- Joins the hip roll drive of a walking robot to the cradle that carries the leg.
- Datum: the face of the drive's output flange, and its axis; forward is positive.
- Flange: 84 mm across. Six M5 threads behind it on a 52 mm circle, the first 30 degrees from upright; two 6 mm pins at top and bottom of that circle stand 3 mm proud.
- Cradle: two side walls 3.5 mm thick, 103 mm apart inside. Each has M5 clearance holes 17 mm above and below the axis, and a reamed 5 mm hole level with it, all at +5 mm.
- Two fixed lugs must stop the joint 18 degrees inward and 33 outward. At contact their faces lie 32 mm from the axis, 43 to 49 mm to one side, and reach to +3.5 mm.
- Free space: from -2 to +14 mm.
- Torque 85 N m either way, plus up to 820 N across the axis.
- The leg must come off from outside while the drive stays.
- 60 a year.

A plain block does all of this: 64 mm high, 103 mm wide and 12 mm thick, milled from 7075. The height puts its top and bottom faces 32 mm from the axis, so they serve as the stops. At 85 N m a lug presses with 85 / 0.046 = 1.85 kN on 6 x 4.5 mm, or 68 MPa.

A recess 1 mm deep and 84.1 mm across centres the block on the flange. Six countersunk M5 screws and the two pins hold it there.

The side walls are screwed into the block's ends, with two M5 threads and one 5 mm dowel hole in each. Twelve millimetres leaves 3.5 mm of metal on each side of those threads. The torque puts 85 / 0.103 = 825 N on each wall. The dowel holes are blind, so the dowels need a pulling thread to let the leg come off.

Four slots, 7 mm wide and 9 mm deep, take out weight between the screws and the stop faces.

The model, in OpenSCAD:

```openscad
// Between the roll drive's output and the cradle's side walls; x is upright, and z runs forward from the block's rear face, which lies 1 mm behind the flange's face.

$fn = 96;
eps = 0.01;

SLIP = 0.05;
EDGE = 0.3;
PITCH = 0.8;  // M5, ISO 261 coarse
CLEAR = 5.5;  // M5, ISO 273 medium
SUNK_HEAD = 2.24;  // ISO 10642, times the thread
DOWEL = 5;  // m6; set with retaining compound in the hub
DOWEL_LENGTH = 12;
RECESS = 1;

// Hip drive's output
roller_d = 80;
out_circle = 52;
out = 5;
pin = 6;
flange_d = roller_d + 4;

CRADLE_HALF = 55;
CRADLE_BOTTOM = -32;
CRADLE_WALL = 3.5;
ROLL_HUB = 12;
ROLL_HUB_BOLT_Z = 17;
ROLL_HUB_HALF = CRADLE_HALF - CRADLE_WALL;
half = ROLL_HUB_HALF - SLIP / 2;

module block(x0, x1, y0, y1, r) {
    translate([x0, y0])
        offset(r = r) offset(delta = -r)
            square([x1 - x0, y1 - y0]);
}

// A stepped hole down from the origin: [diameter, depth] along its wall, from the mouth inward.
module hole(steps) {
    rotate_extrude()
        polygon([
            [0, eps],
            [steps[0][0] / 2, eps],
            for (s = steps) [s[0] / 2, -s[1]],
            [0, -steps[len(steps) - 1][1]]
        ]);
}

module drill(d, depth) {
    hole([[d, 0], [d, depth]]);
}

// A blind thread, with its core hole three pitches deeper.
module tap(m, depth) {
    hole([[m, 0], [m, depth], [m - PITCH, depth], [m - PITCH, depth + 3 * PITCH]]);
}

module countersink(m, depth) {
    hole([[SUNK_HEAD * m, 0], [CLEAR, (SUNK_HEAD * m - CLEAR) / 2], [CLEAR, depth]]);
}

// A bore with a lead-in.
module seat(d, depth, lead) {
    hole([[d + 2 * lead, 0], [d, lead], [d, depth]]);
}

// Recess, screw holes and pin holes of a link on a drive's output; the link's near face lies at z = 0.
module take_output(thickness) {
    rotate([180, 0, 0])
        seat(flange_d + 0.1, RECESS, EDGE, $fn = 240);
    for (k = [0:5])
        rotate([0, 0, 30 + k * 60])
            translate([out_circle / 2, 0, thickness])
                countersink(out, thickness);
    for (x = [-1, 1])
        translate([x * out_circle / 2, 0, 0])
            rotate([180, 0, 0])
                drill(pin, thickness + eps);
}

module roll_hub() {
    difference() {
        translate([CRADLE_BOTTOM, -half, 0])
            cube([-2 * CRADLE_BOTTOM, 2 * half, ROLL_HUB]);

        take_output(ROLL_HUB);

        translate([0, 0, ROLL_HUB])
            drill(36, ROLL_HUB + eps);

        for (x = [0, 1], y = [0, 1])
            mirror([x, 0, 0]) mirror([0, y, 0])
                translate([0, 0, RECESS + 2])
                    linear_extrude(ROLL_HUB - RECESS - 2 + eps)
                        block(22.5, 29.5, 23, 48, 3.2);

        for (side = [0, 1])
            mirror([0, side, 0])
                translate([0, half, ROLL_HUB / 2])
                    rotate([-90, 0, 0]) {
                        for (x = [-ROLL_HUB_BOLT_Z, ROLL_HUB_BOLT_Z])
                            translate([x, 0, 0])
                                tap(5, 10);
                        drill(DOWEL, DOWEL_LENGTH - CRADLE_WALL + 1);
                    }
    }
}

roll_hub();
```
